- A servo turns a drone's rudder through a pushrod. This part takes the rod's force into the rudder's tube and skins.
- All sizes are from the hinge axis, x aft.
- The rudder's torque tube, 19.05 mm outside, runs through on the axis.
- The 0.46 mm skins are glued on. Outside, they have a nose radius of 20.6 mm here and meet 208 mm aft.
- On the rod's side the skin has a slot for this part, 7.85 mm wide, from the nose to 35 mm aft. A foot glued on that skin, with a slot of 6.75 mm, steadies the part there.
- The servo arm is 45 mm long, and the rudder must turn exactly as the arm does. At neutral the rod's end stands straight out to one side of the axis.
- The rod end is 9 mm wide, lies against this part's face and is held by an M6 x 16 screw.
- Servo torque: 11.3 N m, 20 N m at peak. Travel is ±25°.
- Six a year.

For equal angles the horn must be as long as the arm, so the eye sits 45 mm from the hinge axis. At peak the rod pulls 20 / 0.045 = 444 N at neutral. At 25° its lever is only 40.8 mm, and it pulls 490 N, of which 444 N are still square to the horn.

Rib and horn are one plate, so there is no joint between them. The plate is 6.35 mm thick, which gives the M6 screw about one diameter of thread. The rod lies 7.7 mm beside the plate's middle and twists the horn by 3.4 N m; on the 16 mm neck at the eye that is about 20 MPa of shear. At 25° the rod also pulls along the horn with 207 N, which bends the neck by 1.6 N m, or 15 MPa. Both are easy for 6061-T6. Toward the skin the horn widens to over 30 mm.

The tube is glued into a 19.25 mm hole. If that glue took all 20 N m, it would see 5.5 MPa; the skins' glue helps. Two holes, of 14 and 6 mm, lighten the tail.

The outline is laser-cut and the eye tapped in a jig.

The model, in FreeCAD:

```python
"""Rudder lower horn rib."""

import math
import FreeCAD as App
import Part
from FreeCAD import Vector

BOND = 0.12  # glue line under a skin
SLIP = 0.2  # play of a spar, tab or longeron in its slot
MEDIUM = 4.76
THICK = 6.35
SURFACE_SKIN = 0.46
RIB, SURFACE_RIB = MEDIUM, THICK
FIN_SPAN = (-70, 845)
FIN_TRAIL = (229, 156)
SERVO_HEIGHT, SERVO_ARM = 69, 45
ARM_STANDOFF = 3
SERVO_RIB = 116
HINGES = (30, FIN_SPAN[1] - RIB / 2)
NOSE = (22, 15)
TUBE = 19.05


def blend(pair, span, place):
    return pair[0] + (pair[1] - pair[0]) * (place - span[0]) / (span[1] - span[0])


def arm_place(rib):
    """The middle of the servo's arm, and of the horn, along the span."""
    return rib + RIB / 2 + SERVO_HEIGHT + ARM_STANDOFF + THICK / 2


def surface_sizes(y):
    """The nose radius and the chord behind the hinge."""
    return blend(NOSE, HINGES, y), blend(FIN_TRAIL, FIN_SPAN, y)


def flank(y, inset):
    """The nose radius, and the unit normal of the flat flank that runs from it to the trailing edge."""
    radius, chord = surface_sizes(y)
    return radius - inset, (radius / chord, math.sqrt(1 - (radius / chord) ** 2))


HORN_BASE = 30


def surface_outline(y, inset, z):
    r, (aft, up) = flank(y, inset)
    end = (r - 0.8 * up) / aft
    points = [Vector(r * aft, -r * up, z), Vector(end, -0.8, z), Vector(end, 0.8, z), Vector(r * aft, r * up, z)]
    nose = Part.Arc(points[-1], Vector(-r, 0, z), points[0]).toShape()
    return Part.Face(Part.Wire(Part.makePolygon(points).Edges + [nose]))


def horn_outline(radius, z):
    start, end = Vector(-8, -SERVO_ARM, z), Vector(8, -SERVO_ARM, z)
    eye = Part.Arc(start, Vector(0, -SERVO_ARM - 8, z), end).toShape()
    sides = Part.makePolygon([end, Vector(HORN_BASE, 6 - radius, z), Vector(HORN_BASE, 0, z), Vector(-8, 0, z), start])
    return Part.Face(Part.Wire([eye] + sides.Edges))


def surface_rib(y):
    """A rib of a control surface, with a horn, bored for the torque tube."""
    radius, chord = surface_sizes(y)
    z = -SURFACE_RIB / 2
    along = Vector(0, 0, SURFACE_RIB)
    plate = surface_outline(y + SURFACE_RIB / 2, SURFACE_SKIN + BOND, z).extrude(along)
    plate = plate.fuse(horn_outline(radius, z).extrude(along)).removeSplitter()

    holes = [
        (0, -SERVO_ARM, 3),  # tapped M6
        (0, 0, (TUBE + SLIP) / 2),
    ]
    for share in (0.28, 0.48):
        holes.append((share * chord + 8, 0, round(radius * (1 - share) - 8)))
    for hole_x, hole_y, hole_radius in holes:
        plate = plate.cut(Part.makeCylinder(hole_radius, SURFACE_RIB + 2, Vector(hole_x, hole_y, z - 1)))
    return plate


result = surface_rib(arm_place(SERVO_RIB))
Part.show(result)
```
